In an oil-filled battery pack, a conductor leads 172 A from the aluminium pole of a front cell to a battery socket in the tank's wall. With the pole's top as datum, the socket's copper blade lies straight ahead: its upper face is 29.2 mm lower and its M8 thread 99.9 mm in front. The socket's nut begins 119 mm in front. Between the two stands an aluminium end plate, whose top is 5.2 mm below the datum and whose front face is 70 mm ahead of the pole; an insulating cover lies 9.8 mm above the datum. The string reaches 936 V, so the conductor needs at least 4 mm to the plate under oil. The pole is 16 mm across and will be laser welded; the cell may shift slightly as it swells. 5,000 a year.

Soft aluminium 1350 welds to the aluminium pole and conducts well, so the bar is a 40 x 2 mm strip: 172 A over 80 mm² is 2.2 A/mm². At 5,000 a year it is stamped and bent in a progressive die.

From a 30 mm flat on the pole the strip ramps up by 6 mm. That carries it 11 mm over the end plate and still 1.8 mm under the cover. It turns down 13 mm ahead of the plate's face and forward again on to the blade, ending 12.5 mm past the screw, short of the socket's nut. These bends also let it give when the cell moves.

A 4 mm hole over the pole shows the welder where its middle is; a 9 mm hole takes the M8 screw. The bar is nickel plated for the bolted joint with copper, and masked where it is welded.

CAD program (CadQuery, mm):

```python
"""Minus bar. From a front cell's pole, over the end plate, down to the socket's blade."""

import math
import cadquery as cq

CLEAR = {3: 3.4, 4: 4.5, 5: 5.5, 6: 6.6, 8: 9, 10: 11, 12: 13.5, 16: 18, 20: 22}  # ISO 273 clearance holes
TUB_T = 3
BEARER_H = 20
CELL_T = 71.7
CELL_H = 204.6
POLE_H = 2.6
ROW_CELLS = 13
SPACER_T = 4
SHELF_T = 3
CELL_PITCH = CELL_T + SPACER_T
END_PLATE_T = 30
STACK_Y = 64
STACK_Z = TUB_T + BEARER_H
SPACER_Y = [STACK_Y + END_PLATE_T + SPACER_T / 2 + CELL_PITCH * k for k in range(ROW_CELLS)]
CELL_Y = [y + CELL_PITCH / 2 for y in SPACER_Y]
CELL_Z = STACK_Z + SHELF_T
POLE_Z = CELL_Z + CELL_H + POLE_H
LINK_W, LINK_T, LINK_END, LINK_HUMP, LINK_RAMP, LINK_HOLE = 40, 2, 15, 6, 7, 4
SOCKET_Z = 200
BLADE_T = 8
BLADE_BOLT = 34


def fold(path, t, width):
    """Sheet whose middle follows path (in y, z), bent at an inside radius of one thickness."""
    points = [cq.Vector(*p) for p in path]
    normals = [cq.Vector(a.y - b.y, b.x - a.x).normalized() for a, b in zip(points, points[1:])]
    pairs = list(zip(normals[:1] + normals, normals + normals[-1:]))
    mitres = [(a + b) * (t / 2 / (1 + a.dot(b))) for a, b in pairs]
    outline = [p - m for p, m in zip(points, mitres)] + [p + m for p, m in zip(points, mitres)][::-1]
    sheet = cq.Workplane("YZ").polyline(outline).close().extrude(width / 2, both=True)
    for p, m, (a, b) in list(zip(points, mitres, pairs))[1:-1]:
        inward = m * math.copysign(1, a.cross(b).z)
        for corner, radius in ((p + inward, t), (p - inward, 2 * t)):
            spot = cq.selectors.NearestToPointSelector((0, corner.x, corner.y))
            sheet = sheet.edges("|X").edges(spot).fillet(radius)
    return sheet


m, bolt, step, drop = LINK_T / 2, BLADE_BOLT - CELL_Y[0], STACK_Y - 14 - CELL_Y[0], SOCKET_Z + BLADE_T / 2 - POLE_Z
path = [
    (LINK_END, m),
    (-LINK_END, m),
    (-LINK_END - LINK_RAMP, LINK_HUMP + m),
    (step, LINK_HUMP + m),
    (step, drop + m),
    (bolt - 12.5, drop + m),
]
bar = (
    fold(path, LINK_T, LINK_W)
    .cut(cq.Workplane("XY").circle(LINK_HOLE / 2).extrude(LINK_T))
    .cut(cq.Workplane("XY", origin=(0, bolt, drop)).circle(CLEAR[8] / 2).extrude(LINK_T))
)

result = bar
```
